The right body shell needs its lower front support. The shell is 3.5 mm ABS, curved, and its outer skin lies about 125 mm outboard of the seat's side frame here; take its inside from the surface data. It will be bonded to this support while the support is fixed to the frame.

Measure from the fixing axis on the frame's outer face. The frame has an M5 thread on the axis and a 5.3 mm hole 13 mm behind it. The shell has a slot 79 mm long and 23 mm high, from 58.5 mm ahead of the axis to 20.5 mm behind. Close it from inside. It must give access to the screw, seat a 38 × 21 × 3 mm oval cap over it, and hold a 16 mm blind grommet 46 mm ahead of the axis.

Allow a 100 N push on the shell at this point, from any side. Two are needed a year, for outdoor use.

Every shell support meets a different patch of curved skin, so I print this one in nylon powder and let its head copy the surface, 0.2 mm short for the adhesive.

The head is a 56 × 36 mm oval round the screw. A floor about 9 mm thick extends it forward, 0.4 mm short of the shell, and carries the 16 mm grommet hole. Together they overlap the slot all round, which closes it and gives the adhesive its land. A recess in the head seats the cap.

The stem is 20 mm across with a 12 mm bore, so the M5 screw and its key go in from outside and clamp a 6 mm floor. A sideways 100 N at the shell bends the stem above its foot with about 11 N m, 16 MPa, which PA12 carries. The foot flares to 40 mm to steady the post on the frame. A 5 mm peg beside the screw stops it turning, so the head stays aligned with the slot during bonding.

The model, in CadQuery:

```python
"""Right post D, drawn where it stands on the robot: +x is the rear, +y the rider's right, z the height above the ground.

The fixing axis meets the frame's outer face at (-6, 214, 452).
"""

import math
import cadquery as cq

UP = cq.Vector(0, 0, 1)
AFT = (1, 0, 0)
PLUS_Y = (0, 1, 0)
CLEAR = {3: 3.4, 4: 4.5, 5: 5.5, 6: 6.6, 8: 9, 10: 11}


def ring_of(count, circle, z, first=0):
    return [(circle / 2 * math.cos(a), circle / 2 * math.sin(a), z) for a in (math.radians(first + 360 * k / count) for k in range(count))]


FRAME_IN, FRAME_T = 208, 6
SKIN_RIGHT = [  # no armrest on this side: the upper edge falls toward the front
    [(-205, 172, 384), (-251, 195, 389), (-233, 195, 470), (-219, 195, 535), (-204, 195, 585), (-187, 195, 635), (-145, 172, 648)],
    [(-195, 187, 385), (-246, 250, 391), (-225, 249, 470), (-209, 248, 535), (-194, 249, 585), (-178, 250, 630), (-135, 187, 648)],
    [(-170, 194, 387), (-211, 291, 398), (-196, 287, 475), (-184, 284, 535), (-170, 280, 585), (-156, 277, 634), (-115, 194, 653)],
    [(-105, 195, 391), (-116, 326, 402), (-108, 322, 480), (-101, 317, 540), (-92, 310, 595), (-82, 304, 648), (-65, 195, 671)],
    [(-10, 195, 395), (-16, 342, 403), (-9, 342, 490), (-2, 337, 565), (8, 328, 630), (20, 322, 685), (22, 195, 706)],
    [(120, 195, 399), (125, 345, 408), (128, 344, 515), (135, 334, 615), (138, 324, 690), (140, 310, 758), (130, 195, 775)],
    [(230, 195, 402), (229, 343, 411), (231, 337, 528), (230, 325, 646), (220, 306, 745), (205, 283, 830), (200, 195, 843)],
]
SKIN_REAR = [
    [(340, 195, 405), (338, 336, 415), (342, 327, 531), (349, 311, 648), (358, 293, 751), (363, 268, 835), (355, 190, 848)],
    [(440, 195, 408), (460, 316, 419), (464, 306, 534), (468, 289, 650), (468, 270, 755), (467, 251, 842), (445, 180, 856)],
    [(500, 170, 410), (548, 247, 422), (546, 240, 536), (545, 233, 652), (556, 220, 757), (553, 218, 847), (510, 150, 860)],
    [(540, 115, 411), (602, 166, 423), (594, 159, 538), (599, 156, 654), (627, 124, 758), (619, 125, 851), (558, 92, 864)],
    [(555, 55, 412), (622, 79, 424), (617, 78, 539), (631, 71, 655), (654, 59, 759), (650, 60, 853), (582, 42, 866)],
    [(558, 0, 412), (628, 0, 424), (623, 0, 540), (641, 0, 655), (664, 0, 760), (660, 0, 854), (588, 0, 867)],
]
SKIN_PATCH = (10, 49)  # the lines that the right panel spans, from the rear forward
WALL = 3.5
ROLL = 14
BOND = 0.2
CAP = (38, 21, 3)
SIDE_POCKET = (-6, 452)
POST_HEAD, POST_STEM, POST_FOOT, POST_FLOOR = (56, 36, 8), 20, (40, 14), 6
POST_PEG = (13, 5, 3)  # offset, diameter and length of the peg that clocks a post
PORT = (-52, 452)
PORT_D = 16


def smooth(points, times=2):
    """Subdivides a control polygon toward its cubic B-spline."""
    for _ in range(times):
        inner = [q for a, b, c in zip(points, points[1:], points[2:]) for q in ((a + b) / 2, (a + b * 6 + c) / 8)]
        points = [points[0], *inner, (points[-2] + points[-1]) / 2, points[-1]]
    return points


def rolled(points, corners, size):
    """Adds a point at each side of those corners, which tightens them to a rolled edge."""
    out = []
    for k, p in enumerate(points):
        if k in corners:
            out += [p + (points[k - 1] - p).normalized() * size, p, p + (points[k + 1] - p).normalized() * size]
        else:
            out.append(p)
    return out


def skin_points():
    """Points of the panel's skin, line by line; their cross product across and along the lines points outward."""
    rows = [[cq.Vector(*p) for p in row] for row in SKIN_RIGHT + SKIN_REAR][::-1]
    net = [rolled(row, (1, 5), ROLL) for row in rows]
    return list(zip(*(smooth(list(level)) for level in zip(*(smooth(line) for line in net)))))


def skin_lines(depth):
    """The same points, depth below the skin."""
    grid, lines = skin_points(), []
    for i in range(*SKIN_PATCH):
        before, line, after = grid[i - 1], grid[i], grid[min(i + 1, len(grid) - 1)]
        ways = []
        for k, p in enumerate(line):
            if 0 < k < len(line) - 1:
                ways.append((line[k + 1] - p).normalized() + (p - line[k - 1]).normalized())
            else:
                ways.append(line[max(k, 1)] - line[max(k, 1) - 1])
        lines.append([p - (b - a).cross(way).normalized() * depth for a, p, b, way in zip(before, line, after, ways)])
    return lines


def skin(depth=0):
    wires = [
        cq.Wire.assembleEdges([cq.Edge.makeSpline(line, parameters=[float(k) for k in range(len(line))])])
        for line in skin_lines(depth)
    ]
    return cq.Solid.makeLoft(wires).Faces()[0]


def under_skin(body, depth, inside):
    """What is left of a solid toward that point when the skin, depth below its outside, cuts it off."""
    pieces = body.val().split(skin(depth)).Solids()
    return cq.Workplane(obj=min(pieces, key=lambda s: (s.Center() - inside).Length))


def pierce(face, a, b):
    """The point of a skin at (x, height)."""
    ray = cq.Edge.makeLine(cq.Vector(a, 500, b), cq.Vector(a, FRAME_IN + FRAME_T, b))
    return cq.Vector(a, sorted(v.Y for v in ray.split(face).Vertices())[-2], b)


def on_skin(a, b):
    """The plane that touches the skin at (x, height), its x axis level."""
    outside = skin()
    point = pierce(outside, a, b)
    normal = outside.normalAt(point)
    if normal.y < 0:
        normal = normal * -1
    return cq.Plane(point, UP.cross(normal), normal)


def post_seat(touch, inner, a, b):
    """The flat seat for the cap at the end of a shell post."""
    length, width, _ = POST_HEAD
    rim = [(a + (length - width) / 2 * math.copysign(1, x) + x, b + y) for x, y, _ in ring_of(8, width, 0, 22.5)]
    drop = min(touch.toLocalCoords(pierce(inner, *p)).z for p in rim) - 0.5
    return cq.Plane(touch.toWorldCoords((0, 0, drop)), touch.xDir, touch.zDir)


def post(a, b):
    """Pegged and screwed to the seat frame, which is then the jig on which the shell is bonded to it."""
    foot = cq.Plane((a, FRAME_IN + FRAME_T, b), AFT, PLUS_Y)
    touch, inner = on_skin(a, b), skin(WALL)
    seat = post_seat(touch, inner, a, b)
    height = (touch.origin - foot.origin).Length

    head = cq.Workplane(seat).workplane(offset=-POST_HEAD[2]).slot2D(*POST_HEAD[:2]).extrude(3 * POST_HEAD[2])
    head = under_skin(head, WALL + BOND, seat.toWorldCoords((0, 0, -POST_HEAD[2] / 2)))
    above = cq.Workplane(seat).workplane(offset=-1).rect(200, 200).extrude(100)
    stem = cq.Workplane(foot).circle(POST_STEM / 2).extrude(height + 30).cut(above)
    flare = cq.Solid.makeCone(POST_FOOT[0] / 2, POST_STEM / 2 - 1, POST_FOOT[1], foot.origin, foot.zDir)
    peg = cq.Workplane(foot).workplane(offset=1).center(POST_PEG[0], 0).circle(POST_PEG[1] / 2).extrude(-POST_PEG[2] - 1)
    part = head.union(stem).union(cq.Workplane(obj=flare)).union(peg)

    # the floor around the port
    mouth = pierce(inner, *PORT)
    floor = (
        cq.Workplane(cq.Plane((PORT[0] + 12, mouth.y - 9, PORT[1]), AFT, PLUS_Y))
        .slot2D(58, POST_HEAD[1] - 3)
        .extrude(49)
    )
    part = part.union(under_skin(floor, WALL + 2 * BOND, mouth - cq.Vector(0, 5, 0)))
    port = cq.Workplane(cq.Plane(mouth, AFT, PLUS_Y)).workplane(offset=5).circle(PORT_D / 2).extrude(-20)
    part = part.cut(port)

    # the cap's pocket and the screw's hole
    pocket = cq.Workplane(seat).slot2D(CAP[0] + 1, CAP[1] + 1).extrude(10)
    hole = cq.Workplane(foot).circle(CLEAR[5] / 2).extrude(height + 30)
    counter = cq.Workplane(foot).workplane(offset=POST_FLOOR).circle(12 / 2).extrude(height + 30 - POST_FLOOR)
    return part.cut(pocket).cut(hole).cut(counter)


result = post(*SIDE_POCKET)
```
